The foot of a mower's height jack pivots between a pair of these pieces, which stand on a steel deck 9.3 mm apart. The pivot is an M10 bolt, clamped through a 9 mm long bush. Its axis lies across the machine, 22 mm above the deck and 15 mm behind the deck's front edge. When the handwheel is forced, each piece takes 4.7 kN from the bolt, directed down and to the rear at 47° to 60° from the deck. The machine works outdoors, and 600 pieces are needed a year.

The push leans to the rear, so the lug needs its length in that direction. I cut it from 5 mm S235 plate by laser and weld its lower edge to the deck.

The foot runs from 15 mm in front of the bolt, where the deck ends, to 20 mm behind it. At the flattest angle the horizontal part is 4.7 × cos 47° = 3.2 kN. On a 22 mm lever it bends the 35 × 5 mm foot to 3,200 × 22 / 1,021 = 69 MPa, and the downward part adds 20 MPa.

The hole is 10.5 mm for the M10 bolt, which bears on the plate with 4,700 / (10 × 5) = 94 MPa. Above it the plate is 30 mm wide with 14 mm corners. The hole and faces are masked when the frame is coated, so paint does not creep under the clamped joint.

CAD program (FreeCAD, mm):

```python
"""Jack lug, drawn flat about the bolt's axis: x runs forward, y up, z through the plate. The deck lies at y = -22.

DECK_TOP and JACK_FOOT are places in the machine, measured forward from the rear axle and up from the ground.
"""

from math import acos, sin, tan

import FreeCAD as App
import Part
from FreeCAD import Vector

PLATE = 5
BEAM_TOP = 309
DECK_TOP = BEAM_TOP + PLATE
DECK_BEAM_X = 400
JACK_FOOT = (DECK_BEAM_X, 336)


def outline(points):
    """A face from corners (x, y) or (x, y, radius)."""
    edges, ends = [], []
    for k, corner in enumerate(points):
        p, before, after = (Vector(q[0], q[1], 0) for q in (corner, points[k - 1], points[(k + 1) % len(points)]))
        a = b = p
        arc = None
        if len(corner) > 2 and corner[2]:
            u, v = (before - p).normalize(), (after - p).normalize()
            half = acos(u.dot(v)) / 2
            a, b = p + u * (corner[2] / tan(half)), p + v * (corner[2] / tan(half))
            middle = p + (u + v).normalize() * (corner[2] * (1 / sin(half) - 1))
            arc = Part.Arc(a, middle, b).toShape()
        ends.append((a, b, arc))
    for (_, b, arc), (a, _, _) in zip(ends, ends[1:] + ends[:1]):
        if arc:
            edges.append(arc)
        if (a - b).Length > 1e-6:
            edges.append(Part.LineSegment(b, a).toShape())
    return Part.Face(Part.Wire(edges))


def discs(places, d):
    return [Part.Face(Part.Wire(Part.makeCircle(d / 2, Vector(x, y, 0)))) for x, y in places]


def make_plate(corners, t, *holes):
    """A flat laser-cut piece: its outline, less the faces given."""
    part = outline(corners).extrude(Vector(0, 0, t))
    for faces in holes:
        for face in faces:
            part = part.cut(face.extrude(Vector(0, 0, t)))
    return part


foot = DECK_TOP - JACK_FOOT[1]

result = make_plate([(-20, foot), (15, foot), (15, 15, 14), (-15, 15, 14)], PLATE, discs([(0, 0)], 10.5))
Part.show(result)
```
